- The job: reach over an opponent and pin or lift it, as the left one of a combat robot's two lifting arms. It swings 113° forward.
- Datum, mm: shaft axis at y 0, z 0, arm laid back; y rearward, z up, x outward from the robot's middle.
- Load: 15 N at (79, 65), in any direction of the swing; hard knocks.
- A steel spine, 3 thick at x 34–37, brings the torque from a 4 mm square shaft, two of whose flats rise rearward at 28°. It is 13 wide at the shaft, 9 at (32, 27) and 6 at its tip (44, 41), with an M3 thread at (22.5, 17).
- A clamp at x 37–43 holds it on the shaft; a key must reach the clamp's M3 screw. The clamp is 13 across round the shaft, with a tail 10 wide that runs up the 28° slope to 10.5 from the axis. The screw crosses the tail at right angles, 6 from the axis, and its head stands 3 proud on the upper side.
- A weapon sweeps inside x 26. A fork mount begins at x 44, near the shaft.
- Flexible filament can't be printed. 1 a year.

The spine brings the torque in, so the horn only has to hold the spine and carry the load beyond its tip. That lever is 42 mm: 15 × 0.042 = 0.63 N m. The arm there is 16 mm wide and about 13 deep, which gives 1.4 MPa if solid. The print has three walls and a light fill, so the real stress is higher, but far from PETG's strength.

It is printed on its inner face. The layers then run along the arm, and bending doesn't pull them apart.

A 3.4 mm slot takes the spine. It is open toward the underside, so that the steel slides in before an M3 screw fixes it. The clamp sits in a pocket in the outer face, and a 4 mm hole lets the key through. At the end a hook rises about 29 mm, to keep an opponent from sliding off. A wing widens the arm on its outer side, where it is clear of the fork mount.

CAD program (build123d, mm):

```python
"""Left horn, in the robot's axes: the shaft axis is at y 2, z 19, and outward is -x."""

from functools import cache
from math import acos, atan2, cos, degrees, hypot, radians, sin
from build123d import *

ADD, CUT = Mode.ADD, Mode.SUBTRACT


def polar(centre, length, angle):
    return centre[0] + length * cos(radians(angle)), centre[1] + length * sin(radians(angle))


M3_CLEAR = 3.4
PRINT_GAP = 0.3
LIFT = (2, 19)
SHAFT_TILT = 28
SHAFT = 4
HORN_IN, HORN_OUT, HORN_R = 27.5, 43.5, 10.5
SPINE_X, SPINE_T, SPINE_R = 34, 3, 6.5
SPINE_SCREW = (24.5, 36)
LINK_PIN = (34, 46)
SPINE_TIP = (46, 60)
CLAMP_X = SPINE_X + SPINE_T
CLAMP_T = 6
CLAMP_SCREW = 6
CLAMP_TAIL = 10.5
CLAMP_HALF = 5


def rounded(points):
    with BuildSketch() as sketch:
        with BuildLine():
            Polyline(*[p[:2] for p in points], close=True)
        make_face()
        for u, v, r in (p for p in points if len(p) == 3):
            fillet(sketch.vertices().sort_by_distance((u, v, 0))[0], r)
    return sketch.sketch


def discs(centres, d):
    with BuildSketch() as sketch:
        with Locations(*centres):
            Circle(d / 2)
    return sketch.sketch


def square(centre, size, turn=0):
    with BuildSketch() as sketch:
        with Locations(centre):
            Rectangle(size, size, rotation=turn)
    return sketch.sketch


def lever(a, ra, b, rb):
    """Two circles and the tangents between them."""
    way, spread = degrees(atan2(b[1] - a[1], b[0] - a[0])), degrees(acos((ra - rb) / hypot(b[0] - a[0], b[1] - a[1])))
    with BuildSketch() as sketch:
        with BuildLine():
            near = ThreePointArc(polar(a, ra, way + spread), polar(a, ra, way + 180), polar(a, ra, way - spread))
            far = ThreePointArc(polar(b, rb, way - spread), polar(b, rb, way), polar(b, rb, way + spread))
            Line(near @ 1, far @ 0)
            Line(far @ 1, near @ 0)
        make_face()
    return sketch.sketch


def prism(plane, sketch, a, b, mode=ADD):
    extrude(plane.offset(min(a, b)) * sketch, abs(b - a), dir=plane.z_dir, mode=mode)


def across(sketch, x0, x1, mode=ADD):
    prism(Plane.YZ, sketch, x0, x1, mode)


def shaft_plane(x):
    """Across the lifter shaft, with X and Y along its flats."""
    return Plane((x, *LIFT), x_dir=(0, cos(radians(SHAFT_TILT)), sin(radians(SHAFT_TILT))), z_dir=(1, 0, 0))


def clamp_outline(gap=0, head=0):
    with BuildSketch() as outline:
        Circle(SPINE_R + gap)
        add(rounded([(0, -CLAMP_HALF - gap), (CLAMP_TAIL + gap, -CLAMP_HALF - gap, 1), (CLAMP_TAIL + gap, CLAMP_HALF + gap + head, 1), (0, CLAMP_HALF + gap + head)]))
        add(rounded([(CLAMP_SCREW - 3.3, CLAMP_HALF + gap + head), (CLAMP_TAIL, CLAMP_HALF + gap + head), (CLAMP_TAIL, 12), (CLAMP_SCREW - 3.3, 12)]), mode=CUT)
    return outline.sketch


@cache
def horn():
    """The left horn's mirror image, with x outward."""
    crest, elbow, back = (52.5, 73), (78, 77.5), 92
    with BuildPart() as arm:
        with BuildSketch(Plane.YZ.offset(HORN_IN)):
            with BuildLine():
                root = ThreePointArc(polar(LIFT, HORN_R, -45), polar(LIFT, HORN_R, 230), polar(LIFT, HORN_R, 144))
                Polyline(root @ 1, (4.5, 40.5), crest, elbow, (back, 77.5), (back - 1, 73), (80, 67), (55, 60), (40, 48), (28.5, 33), root @ 0)
            make_face()
        extrude(amount=HORN_OUT - HORN_IN)
        chamfer(arm.faces().sort_by(Axis.X)[0].edges(), 0.8)
        # wing
        wing = [(36, [(42, 61.8), (43.4, 61.2), (43.6, 59), (43.4, 56.5), (42, 56)]), (crest[0] + 1, [(42, 73.1), (52, 68), (53, 65), (51.5, 60.5), (42, 59.5)]),
                (elbow[0], [(42, 77.4), (51.5, 75.5), (52.3, 72.5), (51.5, 69), (42, 66.6)]), (back - 1, [(42, 77.4), (51.5, 77.4), (52, 76), (51.5, 74), (42, 73.2)])]
        loft([Plane.XZ.offset(-y) * rounded(points) for y, points in wing], ruled=True)
        # hook, by level: height, inner and outer x, front and back y
        hook = [(74.5, HORN_IN + 0.2, 51.2, 74, back - 1), (77.8, HORN_IN + 0.2, 51.4, 79, back + 0.5), (81.5, 28.2, 50.8, 81.5, back + 0.5), (87, 30.4, 50.4, 81, 89), (95.5, 34.2, 51, 77.8, 84), (107, 39.2, 52.2, 76.8, 78.4)]
        levels = [Plane.XY.offset(z) * rounded([(x0, y0 + min(3, (y1 - y0) / 2)), (x0 + 2, y0), (x1, y0), (x1, y1), (x0 + 1, y1)]) for z, x0, x1, y0, y1 in hook]
        loft(levels[:4])
        loft(levels[3:], ruled=True)
        prism(Plane.XZ, rounded([(36, 103.5), (54, 106.8), (54, 110), (36, 110)]), -back, -70, CUT)
        # shaft, the spine's slot and the clamp's pocket
        prism(shaft_plane(0), square((0, 0), SHAFT + PRINT_GAP), HORN_IN, HORN_OUT, CUT)
        slot = (SPINE_X - 0.2, SPINE_X + SPINE_T + 0.2)
        across(lever(LIFT, SPINE_R + PRINT_GAP, LINK_PIN, 4.5 + PRINT_GAP), *slot, CUT)
        across(lever(LINK_PIN, 4.5 + PRINT_GAP, SPINE_TIP, 3 + PRINT_GAP), *slot, CUT)
        first, last = polar(LIFT, SPINE_R + PRINT_GAP, 225), polar(SPINE_TIP, 3 + PRINT_GAP, 45)
        across(rounded([first, LINK_PIN, last, polar(last, 25, -45), polar(first, 25, -45)]), *slot, CUT)
        prism(shaft_plane(0), clamp_outline(PRINT_GAP, 3.2), CLAMP_X - 0.2, HORN_OUT + 1, CUT)
        key_way = shaft_plane(CLAMP_X + CLAMP_T / 2)
        prism(Plane(key_way.from_local_coords((CLAMP_SCREW, 0, 0)), z_dir=key_way.y_dir), discs([(0, 0)], 4), -CLAMP_HALF - 2, 20, CUT)
        across(discs([SPINE_SCREW], M3_CLEAR), SPINE_X - 2.5, HORN_OUT, CUT)
        across(discs([SPINE_SCREW], 6.2), SPINE_X + 5, HORN_OUT, CUT)
    return arm.part


with BuildPart() as arm:
    add(mirror(horn(), Plane.YZ, mode=Mode.PRIVATE))

result = arm.part
```
